An arm of a quadcopter has two of these upright cheeks, 17 mm apart inside. x runs out from the craft's centre, z up from the floor.

- Hub: two horizontal plates, 2 mm thick, with facing sides at z = 40.5 and 64.5. Each has 8 mm slots at x = 20 and 37. The crossing arm's cheeks reach to x = 10.5.
- Between the cheeks: a web 3.2 mm thick, underside at z = 57.9, with 10 mm tabs at x = 68, 121, 170 and 209. Beyond x = 221 it widens into a motor seat that passes over the cheeks.
- Spacers with M3 threads at x = 50 and 208, z = 53.5.
- A foot supports the arm at z = 37, from x = 100 to 160.
- A speed controller lies across the top at z = 64.5, x = 80 to 105.
- Load on the pair: 25 N up or down at x = 347.
- Eight a year, indoors.

I rout the cheek from 2 mm glass laminate: it's a flat profile full of slots, and eight pieces pay for no tool.

The worst section is at the first web slot, x = 63, where the arm is 21 mm deep. The bending moment is 25 × 284 = 7,100 N mm; the pair has about 212 mm³ there, so the stress is about 33.5 MPa, a tenth of the laminate's strength.

The root starts at x = 12.5, 2 mm clear of the crossing arm. Two tabs above and two below lock it in the hub. The lower edge drops to z = 37 as a flat for the foot, then rises to a nose with a 15 mm radius. At x = 218 to 221 the top edge steps down to z = 57.9, so the nose supports the motor's seat from below.

Slots and tab roots have round reliefs for the cutter. Twelve slanted vents lie in two rows from x = 146.

The part in FreeCAD (millimetres):

```python
"""Side plate. Drawn flat: x along the arm, y the height above the floor."""

import math
import FreeCAD as App
import Part
from FreeCAD import Vector

PLATE = 2  # side plates and hub: black glass laminate
WEB_T = 3.2  # the same laminate; the web alone carries motor and guard beyond its last tab
GUARD_T = 2.4  # the propeller's guard, which lies between the web and the motor
SLOT_PLAY = 0.2
RELIEF_R = 0.85  # the cutter's run-out in the corners of tabs and slots
M3_CLEAR = 3.2
ARM_TOP = 64.5
ARM_ROOT = 12.5
ARM_TIP = 225
ROOT_Z, WAIST_Z, BELLY_Z, CHIN_Z = 40.5, 43.5, 37, 47.5
WAIST_X, BELLY_X, CHIN_X, NOSE_R = (56, 80), (100, 160), 223, 15
HUB_TABS, HUB_TAB_L = (20, 37), 8
MOTOR_Z = 63.5
GUARD_Z = MOTOR_Z - GUARD_T
WEB_Z = GUARD_Z - WEB_T
WEB_TABS = (68, 121, 170, 209)
WEB_TAB_L = 10
LEDGE_X = (218, 221)  # the side plate's top edge drops here, and its nose carries the motor's seat
VENT_X, VENT_PITCH, VENT_COUNT, VENT_ROWS, VENT, VENT_LEAN = 146, 5.5, 6, (50.5, 44), (5.2, 2.4), 70
SPACER_X, SPACER_Z = (50, 208), 53.5
HUB_REACH = 46


def prism(steps):
    """A plate whose closed outline runs through single points and arcs of three points."""
    edges = []
    for step, following in zip(steps, steps[1:] + steps[:1]):
        points = [Vector(x, y, 0) for x, y in step]
        if len(points) == 3:
            edges.append(Part.Arc(*points).toShape())
        edges.append(Part.LineSegment(points[-1], Vector(*following[0], 0)).toShape())
    return Part.Face(Part.Wire(edges)).extrude(Vector(0, 0, PLATE))


def relief(x, y, side_x, side_y):
    """The arc of a relief through the corner (x, y), from its level edge to its upright one."""
    inset = RELIEF_R * math.sqrt(2)
    return [(x + side_x * inset, y), (x, y), (x, y + side_y * inset)]


def mortise(length, thickness):
    """A slot for a plate's tab, with a relief in each corner."""
    x, y = (length + SLOT_PLAY) / 2, (thickness + SLOT_PLAY) / 2
    return prism([relief(x, -y, -1, 1), relief(x, y, -1, -1)[::-1],
                  relief(-x, y, 1, -1), relief(-x, -y, 1, 1)[::-1]])


def tabs(middles, length, edge, side):
    """Outline of the tabs that stand out from the line y = edge, with reliefs at their roots."""
    steps = []
    for x in middles:
        start, end = x + side * length / 2, x - side * length / 2
        tip = edge + side * PLATE
        steps += [relief(start, edge, side, side), [(start, tip)], [(end, tip)],
                  relief(end, edge, -side, side)[::-1]]
    return steps


def upright_edges(shape, corners):
    """The edges that stand on the given corners of the outline."""
    middles = [Vector(x, y, PLATE / 2) for x, y in corners]
    return [e for e in shape.Edges if any(e.CenterOfMass.distanceToPoint(m) < 1e-3 for m in middles)]


plate = prism([
    [(ARM_ROOT, ROOT_Z)],
    *tabs(HUB_TABS, HUB_TAB_L, ROOT_Z, -1),
    [(HUB_REACH, ROOT_Z)],
    *[[(x, WAIST_Z)] for x in WAIST_X],
    *[[(x, BELLY_Z)] for x in BELLY_X],
    [(CHIN_X, CHIN_Z)],
    [(ARM_TIP, WEB_Z)],
    [(LEDGE_X[1], WEB_Z)],
    [(LEDGE_X[0], ARM_TOP)],
    *tabs(HUB_TABS[::-1], HUB_TAB_L, ARM_TOP, 1),
    [(ARM_ROOT, ARM_TOP)],
])
plate = plate.makeFillet(NOSE_R, upright_edges(plate, [(CHIN_X, CHIN_Z)] + [(x, WAIST_Z) for x in WAIST_X]))
plate = plate.makeFillet(1, upright_edges(plate, [(LEDGE_X[1], WEB_Z)]))

web_slot = mortise(WEB_TAB_L, WEB_T)
cuts = [web_slot.translated(Vector(x, WEB_Z + WEB_T / 2, 0)) for x in WEB_TABS]

vent_r = VENT[1] / 2
vent_c = VENT[0] / 2 - vent_r
vent = prism([[(vent_c, -vent_r), (vent_c + vent_r, 0), (vent_c, vent_r)],
              [(-vent_c, vent_r), (-vent_c - vent_r, 0), (-vent_c, -vent_r)]])
vent.rotate(Vector(0, 0, 0), Vector(0, 0, 1), VENT_LEAN)
cuts += [vent.translated(Vector(VENT_X + k * VENT_PITCH, z, 0)) for k in range(VENT_COUNT) for z in VENT_ROWS]

cuts += [Part.makeCylinder(M3_CLEAR / 2, PLATE, Vector(x, SPACER_Z, 0)) for x in SPACER_X]

result = plate.cut(cuts).removeSplitter()
Part.show(result)
```
